- Keeps two lead batteries in place on the steel chassis plate of a floor scrubber, and keeps them off the bare metal.
- Each battery is 172 × 330 mm and 220 mm high, weighs 33 kg, and has 4 mm radii round its foot and 8 mm radii on its upright edges. They stand side by side and form a block of 344 × 330 mm.
- Datum: the middle of that block. M4 threads in the plate lie at (±100, ±60), the first figure along the 344 mm side.
- Two upright tie rods of 8 mm stand at (0, ±180). With a bar across the top, they hold the batteries down.
- A hard stop pushes the batteries sideways with their own weight, 650 N.
- Damp; a damaged battery may weep acid.
- 500 a year.

The plate below carries the weight. The tray only has to locate the batteries, insulate them and resist dilute acid. ABS does that, and a vacuum-formed dish suits 500 a year.

The wall is 3 mm. Inside, the tray gives the block 0.8 mm of play on each side, so the batteries drop in but can't shift. The tray is 30 mm high. In a hard stop the batteries press near the foot of its wall, about 5 mm up: 650 N × 5 mm on a section of 300 × 3 mm gives 7 MPa, which ABS bears. The sides lean out by 1.5 mm over their height, which lets the tray leave its mould and guides the batteries in.

The inside radius at the foot is 3 mm, smaller than the batteries' 4, so they sit flat on the floor. At the rim the tray is 341 mm across, which clears the tie rods by more than 5 mm.

Four countersunk holes take the M4 screws, whose heads lie flush under the batteries.

CAD program (build123d, mm):

```python
"""Battery tray."""

import math
from build123d import *

BATTERY = (172, 330, 220)
TRAY_WALL = 3
TRAY_PLAY, TRAY_SCREWS = 0.8, [(u * 100, v * 60) for u in (-1, 1) for v in (-1, 1)]


def at_z(z):
    return Plane.XY.offset(z)


def outline(points, plane=Plane.XY, grow=0):
    """A face through corners (u, v) or (u, v, radius), with every edge moved outward by grow."""
    if sum(a[0] * b[1] - a[1] * b[0] for a, b in zip(points, points[1:] + points[:1])) < 0:
        points = points[::-1]
    corners = [Vector(p[0], p[1]) for p in points]
    ways = [(b - a).normalized() for a, b in zip(corners, corners[1:] + corners[:1])]
    arcs = []
    for k, (p, corner) in enumerate(zip(points, corners)):
        a, b = ways[k - 1], ways[k]
        turn = math.atan2(a.cross(b).Z, a.dot(b))
        corner += Vector(a.Y + b.Y, -a.X - b.X).normalized() * (grow / math.cos(turn / 2))
        radius = max((p[2] if len(p) > 2 else 0) + grow * math.copysign(1, turn), 0)
        reach = radius * math.tan(abs(turn) / 2)
        arcs.append((corner - a * reach, corner + (b - a) * (radius * math.tan(abs(turn) / 4) / 2 / math.cos(turn / 2)), corner + b * reach))
    edges = []
    for arc, following in zip(arcs, arcs[1:] + arcs[:1]):
        if (arc[0] - arc[2]).length > 1e-6:
            edges.append(Edge.make_three_point_arc(*arc))
        if (arc[2] - following[0]).length > 1e-6:
            edges.append(Edge.make_line(arc[2], following[0]))
    return plane * Face(Wire(edges))


def frame(u0, u1, v0, v1, radius=0):
    """The corners of a rectangle."""
    return [(u0, v0, radius), (u1, v0, radius), (u1, v1, radius), (u0, v1, radius)]


def down(points, z):
    return [Pos(x, y, z) for x, y in points]


def tray_form(w):
    """The tray's outside at w = 0, and its inside at w = TRAY_WALL."""
    x, y = BATTERY[0] + TRAY_PLAY + TRAY_WALL, BATTERY[1] / 2 + TRAY_PLAY + TRAY_WALL
    with BuildPart() as form:
        loft([outline(frame(-x, x, -y, y, 12), at_z(w), -w), outline(frame(-x, x, -y, y, 12), at_z(30), 1.5 - w)], ruled=True)
        fillet(form.faces().sort_by(Axis.Z)[0].edges(), 6 - w)
    return form.part


with BuildPart() as tray:
    add(tray_form(0))
    add(tray_form(TRAY_WALL), mode=Mode.SUBTRACT)
    with Locations(*down(TRAY_SCREWS, TRAY_WALL)):
        CounterSinkHole(2.25, 4.5, TRAY_WALL, 90)

result = tray.part
```
